- This journal carries the undriven end of a tilting cradle and lets cables out along its axis.
- Datum: the floor of the cradle's seat, a 76 mm bore 5 mm deep. Six M6 threads, 16 mm deep, lie there on a 62 mm circle.
- A ball bearing, 80 × 110 × 16 mm, sits from 15 to 31 mm. Its outer ring floats, so the journal must hold the inner ring.
- A cable plate is screwed on at 43 mm, by three M5 on the same 62 mm circle, midway between the M6.
- Fixed openings surround it: 100 mm before the bearing and 102 mm after it.
- A cable bundle 23 mm thick passes through the middle and needs room to bend.
- Radial load 2.1 kN; tilt ±93°. Dust and spatter nearby.
- 120 a year.

Cables and screws set the size here, not strength. The load acts 23 mm from the seat, which gives 48 N m on a 76/44 mm tube: little over 1 MPa.

I turn it from C45, which takes a clean bearing seat, and blacken it. The 44 mm bore leaves the 23 mm bundle room to bend. The spigot, 75.96 mm, slips into the cradle and centres the journal. It also lets the bearing slide over it to the 80.02 mm seat, where the ring is pressed against an 88 mm collar. That collar clears the 102 mm opening by 7 mm.

Six M6 screws run the full length into the cradle. Their heads are sunk 7 mm, so the cable plate lies flat over them. The plate's M5 threads, 10 mm deep, fit between those pockets. The thinnest wall, 3.5 mm, is between pocket and bore.

The part in CadQuery (millimetres):

```python
"""Idler trunnion."""

import cadquery as cq

PLAY = 0.04  # comes off a spigot or shaft that slips into its seat
PRESS = 0.02  # interference of a bearing ring or dowel
PITCH = {3: 0.5, 4: 0.7, 5: 0.8, 6: 1, 8: 1.25, 10: 1.5, 12: 1.75, 16: 2}
CLEAR = {3: 3.4, 4: 4.5, 5: 5.5, 6: 6.6, 8: 9, 10: 11, 12: 13.5, 16: 18}
HEAD = {3: 5.5, 4: 7, 5: 8.5, 6: 10, 8: 13, 10: 16, 12: 18, 16: 24}  # ISO 4762
CRADLE_END = 252
IDLER_BEARING, IDLER_BEARING_X, IDLER_BORE, IDLER_BOLTS = (80, 110, 16), 262, 44, (6, 62, 6, 0)
IDLER_SPIGOT = 76
LOOP_PLATE_X = 290
LOOP_PLATE_BOLTS = (3, IDLER_BOLTS[1], 5, 30)

IDLER_L, IDLER_COLLAR, IDLER_SINK = LOOP_PLATE_X - (CRADLE_END - 5), LOOP_PLATE_X - IDLER_BEARING_X - IDLER_BEARING[2], 7
LEAD = 1  # lead-in chamfer

spigot_r = (IDLER_SPIGOT - PLAY) / 2
seat_r = (IDLER_BEARING[0] + PRESS) / 2
collar_r = (IDLER_BEARING[0] + 8) / 2
bore_r = IDLER_BORE / 2
collar_z = IDLER_L - IDLER_COLLAR
seat_z = collar_z - IDLER_BEARING[2]

profile = [
    # spigot
    (spigot_r - LEAD, 0),
    (spigot_r, LEAD),
    (spigot_r, seat_z),
    # bearing seat
    (seat_r - LEAD, seat_z),
    (seat_r, seat_z + LEAD),
    (seat_r, collar_z),
    # collar
    (collar_r - LEAD, collar_z),
    (collar_r, collar_z + LEAD),
    (collar_r, IDLER_L - LEAD),
    (collar_r - LEAD, IDLER_L),
    # bore
    (bore_r + LEAD, IDLER_L),
    (bore_r, IDLER_L - LEAD),
    (bore_r, LEAD),
    (bore_r + LEAD, 0),
]
piece = cq.Workplane("XZ").polyline(profile).close().revolve(360, (0, 0, 0), (0, 1, 0))

# screws, with sunk heads
count, circle, size, first = IDLER_BOLTS
piece = (
    piece.faces(">Z").workplane(origin=(0, 0, IDLER_L))
    .polarArray(circle / 2, first, 360, count)
    .cboreHole(CLEAR[size], HEAD[size] + 1, IDLER_SINK)
)

# loop plate: tapped 10 deep, the pilot drill going two pitches further
count, circle, size, first = LOOP_PLATE_BOLTS
pilot = round(size - PITCH[size] + 0.01, 1)
piece = (
    piece.faces(">Z").workplane(origin=(0, 0, IDLER_L))
    .polarArray(circle / 2, first, 360, count)
    .cboreHole(pilot, size, 10, depth=10 + 2 * PITCH[size])
)

result = piece
```
